A gripper's two fingers are swung by a pair of equal arms, which open from about 5° to 61° either side of straight ahead. Design that arm. At two a gripper we need 400 a year.

Each is screwed flat to the face of its own gear: 20 teeth, module 1, 22 mm over the tips, with four M2 holes evenly spaced on a 12 mm circle, the first at 45° to the arm. The two gears mesh with their axes 20 mm apart and their faces level. One of them turns on a post whose 7 mm head stands up 2.6 mm in the middle of that face.

The finger hangs on a 3.96 mm pin, 32 mm from the gear's axis. Between the pin's head and the finger there are 2.7 mm for your part, which must turn freely there. If a jaw blocks near shut, the servo's 1.1 N m reaches one arm. The link that keeps the finger parallel then makes the finger push along the arm too, toward the gear, with up to 190 N when only the jaw's tip is caught. That link runs on the finger's other side, 5.9 mm from your part, middle to middle. Dusty, sometimes wet.

Only 2.7 mm is free under the pin's head, so the arm is a flat plate 2.5 mm thick, which leaves 0.2 mm of play. I laser-cut it from 6061-T6, drill the small holes and ream the pin's hole in a jig, since the 32 mm length must match on both sides. Then it is anodised.

The round end has a radius of 8.5 mm. The other gear's tips come within 9 mm of this axis and their faces are level, so a wider end would drag across the neighbour's teeth. Inside that radius there's still room for four 2.2 mm holes on the 12 mm circle. A 7.5 mm hole in the middle lets the post's head pass through the plate.

From there the plate tapers to a radius of 3.5 mm round the pin. A blocked jaw puts 1.1 / 0.032 = 34 N across the arm at its pin, besides the 190 N along it. In the plate's own plane they stress the taper to less than 20 MPa. But the link pulls back 5.9 mm to one side of the plate, so the push also bends it flatwise, with 190 x 5.9 = 1,120 N mm. If the arm takes all of that, it adds 1,120 / (7.7 x 2.5² / 6) = 140 MPa just beside the pin's hole, where the taper is 7.7 mm wide. The sum stays below 160 MPa, and 6061-T6 yields only at 240 MPa or more.

The model, in FreeCAD:

```python
"""Finger crank. It lies on its gear's face at z = 0, with the gear's axis at the origin and the finger's pin along x"""

import FreeCAD as App
import Part
from FreeCAD import Vector
from math import acos, cos, degrees, radians, sin

CLOSE_M2 = 2.2
SMALL_HORN_PCD = 12
FINGER_Z = 20
LINK_L = 32
LINK_T = 2.5
LINK_R = 3.5
CRANK_CLEAR = 0.5  # between a crank's hub and the tips of the other crank's gear
CRANK_R = FINGER_Z / 2 - 1 - CRANK_CLEAR
LINK_PIN_D = 4


def polar(r, angle, about=(0, 0)):
    return about[0] + r * cos(radians(angle)), about[1] + r * sin(radians(angle))


def circle_of(pcd, count=4, start=45):
    return [polar(pcd / 2, start + k * 360 / count) for k in range(count)]


FINGER_SCREWS = circle_of(SMALL_HORN_PCD)

side = degrees(acos((CRANK_R - LINK_R) / LINK_L))
hub_top, hub_bottom = [Vector(*polar(CRANK_R, s * side), 0) for s in (1, -1)]
pin_top, pin_bottom = [Vector(*polar(LINK_R, s * side, (LINK_L, 0)), 0) for s in (1, -1)]
outline = Part.Wire([
    Part.Arc(hub_top, Vector(-CRANK_R, 0, 0), hub_bottom).toShape(),
    Part.LineSegment(hub_bottom, pin_bottom).toShape(),
    Part.Arc(pin_bottom, Vector(LINK_L + LINK_R, 0, 0), pin_top).toShape(),
    Part.LineSegment(pin_top, hub_top).toShape(),
])
crank = Part.Face(outline).extrude(Vector(0, 0, LINK_T))

holes = []
for d, places in ((7.5, [(0, 0)]), (CLOSE_M2, FINGER_SCREWS), (LINK_PIN_D, [(LINK_L, 0)])):
    for x, y in places:
        holes.append(Part.makeCylinder(d / 2, LINK_T + 2, Vector(x, y, -1)))

result = crank.cut(holes)
Part.show(result)
```
